- Four of these hold down each high-voltage porcelain bushing on a transformer's cover.
- Datum: the cover's top face, at the stud's axis. The cover is 5 mm S235 with hot oil below, at up to 35 kPa. It must not be pierced.
- A flat ring round the bushing's gasket, 3.2 thick, comes within 8 of the axis. The studs centre it.
- A claw with a 10.5 hole sits on the stud from 13 to 31 up; a clamp ring lies on it up to 41.
- Then come a washer, a lock washer and an M10 nut, all of zinc-plated steel, up to 54.
- A porcelain shed overhangs at 83; the 8.4 high nut must pass in below it.
- Clamping force 5 kN.
- Outdoors, in rain; the nut must still undo after 25 years.
- 12,000 a year.

The cover mustn't be drilled, so the stud is welded on top of it. A foot 15 in diameter and 3 high gives the weld its area. An arc weld over the whole foot squeezes out a collar 2 to 2.5 mm wide, which reaches up to 10 mm from the stud's axis. A gasket's ring that comes within 8 would ride up on it instead of lying flat under the porcelain. So the ring's designer is asked to bring its outside down from 107 to 102 mm. It then stays 10.5 mm from the stud's axis, clear of the collar, and still carries the whole of the porcelain's 100 mm flange. The four collars centre it, each with 0.5 to 1 mm of play.

Stainless 304 keeps the thread free of rust, and the thread stays unpainted. A zinc-plated nut would miss the 25 years: its zinc, some 10 µm at most, is gone long before, and its rust can then seize it on the stud. So the designer of the bushing's fastenings is asked for a stainless M10 nut, put on with anti-seize paste so that it doesn't gall. With the paste, about 7 N m gives the 5 kN. The washer and the lock washer are asked for in stainless too: zinc-plated ones would rust under the nut, the faster for touching stainless. The M10 thread's stress area of 58 mm² carries 5 kN at 86 MPa.

The plain 10 mm shank runs up to 20, where it guides the claw's lower end closely. The M10 thread starts at 23, well below the nut. At 60 long the stud stands 6 mm out of the nut and leaves 23 mm under the shed, enough to bring the nut in.

At 12,000 a year cold heading pays. It upsets the foot and leaves a 9 mm blank, on which the thread is rolled.

The model below is of the stud alone.

The part in CadQuery (millimetres):

```python
"""Bushing stud."""

import cadquery as cq

EDGE = 0.5
END_EDGE = 1
HV_STUD_D = 10
HV_STUD_L = 60
STUD_FOOT_D, STUD_FOOT_H, STUD_R = 15, 3, 0.8  # the weld adds a collar up to 2.5 wide round the foot
STUD_PLAIN_L, STUD_BLANK_D, STUD_THREAD_Z = 20, 9, 23  # above the plain shank the thread is rolled up from a thinner blank


def stud_outline(thread_d):
    """A bushing stud's half section: a foot for the weld, a plain shank, and the thread at that diameter."""
    foot, shank, blank, crest = STUD_FOOT_D / 2, HV_STUD_D / 2, STUD_BLANK_D / 2, thread_d / 2
    runout = [(blank, STUD_THREAD_Z), (crest, STUD_THREAD_Z + crest - blank)] if crest > blank else []
    tip = shank - END_EDGE
    return [
        (0, 0), (foot, 0), (foot, STUD_FOOT_H), (shank, STUD_FOOT_H), (shank, STUD_PLAIN_L),
        (blank, STUD_PLAIN_L + END_EDGE), *runout, (crest, HV_STUD_L - crest + tip), (tip, HV_STUD_L), (0, HV_STUD_L),
    ]


points = stud_outline(HV_STUD_D)

part = cq.Workplane("XZ").polyline(points).close().revolve(360, (0, 0, 0), (0, 1, 0))

# the foot's two rims
part = part.edges(cq.selectors.RadiusNthSelector(-1)).fillet(EDGE)

# the root of the shank on the foot
reach = HV_STUD_D / 2 + EDGE
root = cq.selectors.BoxSelector(
    (-reach, -reach, STUD_FOOT_H - 0.1), (reach, reach, STUD_FOOT_H + 0.1), boundingbox=True
)
part = part.edges("%CIRCLE").edges(root).fillet(STUD_R)

result = part
```
